- Covers an infrared receiver that looks sideways from a toy robot's nose for a ball sending at 38 kHz.
- Heights are from the floor, depths inward from the wall's outer face.
- The wall is 1.6 mm thick, with a slot 8.4 mm wide from a sill at height 28.6 mm up to a cover plate at 41 mm.
- Behind it is a pocket 10.3 mm wide with its floor at 27.6 mm.
- The receiver's board, 10 x 7.7 mm and 1.2 mm thick, stands on that floor with its front at depth 4.8 mm. The pocket's back, at depth 6.35 mm, stops it from sliding further in. The receiver's lens, 3.8 mm across at height 32.3 mm, reaches forward to depth 0.8 mm. The board must not slide forward.
- Everything drops in from above before the plate goes on.
- It meets walls, fingers and an 850 mm fall.
- 200,000 a year, two per robot.

The receiver nearly reaches the wall's outer face, so a flat pane inside the slot has no room. The window is a small hollow box instead. It stands 1.2 mm proud of the wall, and its hollow ends level with the wall's face, 0.8 mm clear of the receiver's lens.

It's moulded in tinted polycarbonate that passes infrared and survives knocks. The mould is polished, since a rough face would scatter the signal.

The front is 8.2 mm wide and drops into the 8.4 mm slot until it rests on the sill. A flange, 10 mm wide and 1.1 mm thick, sits behind the wall, so the window can't be pulled out. With the front on the sill, the flange ends 0.5 mm above the pocket's floor, which leaves room for the gate's stub. Two legs reach back 2.1 mm from it to the board and keep that from sliding forward. A push on the front goes through them and the board to the pocket's back. The lens reaches 1.9 mm into the hollow, so window and receiver are put together first and dropped in as one. No screw or glue is needed; the plate shuts it in.

CAD program (CadQuery, mm):

```python
"""Side window. y runs upward from the floor and z inward from the wall's outer face; the constants that end in _Z are heights, along y."""

import math
import cadquery as cq

THIN = 1.6
DRAFT, RIB_DRAFT = 1, 0.6
RIM_Z = 41
BLOCK_Z = 26
WINDOW_W, WINDOW_Z, WINDOW_PROUD = 8.2, 28.7, 1.2
POCKET_Z = BLOCK_Z + THIN
EYE_DEPTH = 4.8
EYE_BOARD = (10, 7.7)
WINDOW_FOOT_Z = POCKET_Z + 0.6  # a window rests on its sill, with room for the gate's stub under its flange
SHELF_Z = 35.5


def slope(angle):
    return math.tan(math.radians(angle))


top = RIM_Z - 0.1
middle = (WINDOW_Z + top) / 2
wall = 1.05

flange = THIN + 1.1
front = cq.Sketch().rect(WINDOW_W, top - WINDOW_Z).vertices().fillet(1.3).reset()
hollow = (
    cq.Sketch()
    .rect(WINDOW_W - 2 * wall, top - WINDOW_Z - 2 * wall)
    .vertices()
    .fillet(1.3 - wall)
    .reset()
)

window = (
    cq.Workplane("XY", origin=(0, middle, THIN))
    .placeSketch(front)
    .extrude(-(THIN + WINDOW_PROUD), taper=DRAFT)
    .faces("<Z")
    .edges()
    .fillet(0.6)
)
window = window.union(
    cq.Workplane("XY", origin=(0, WINDOW_FOOT_Z, THIN))
    .box(EYE_BOARD[0], top - WINDOW_FOOT_Z, flange - THIN, centered=(True, False, False))
)

# legs that bear on the receiver's board
leg_y0, leg_y1 = WINDOW_FOOT_Z + 0.15, SHELF_Z - 0.3
leg_x = EYE_BOARD[0] / 2 - 0.55
grow = (EYE_DEPTH - flange) * slope(RIB_DRAFT)  # the legs have their sizes at the tip
legs = (
    cq.Workplane("XY", origin=(0, (leg_y0 + leg_y1) / 2, flange))
    .pushPoints([(-leg_x, 0), (leg_x, 0)])
    .rect(1 + 2 * grow, leg_y1 - leg_y0 + 2 * grow)
    .extrude(EYE_DEPTH - flange, taper=RIB_DRAFT)
)
window = window.union(legs)

window = window.cut(
    cq.Workplane("XY", origin=(0, middle, flange))
    .placeSketch(hollow)
    .extrude(-flange, taper=DRAFT)
)

result = window
```
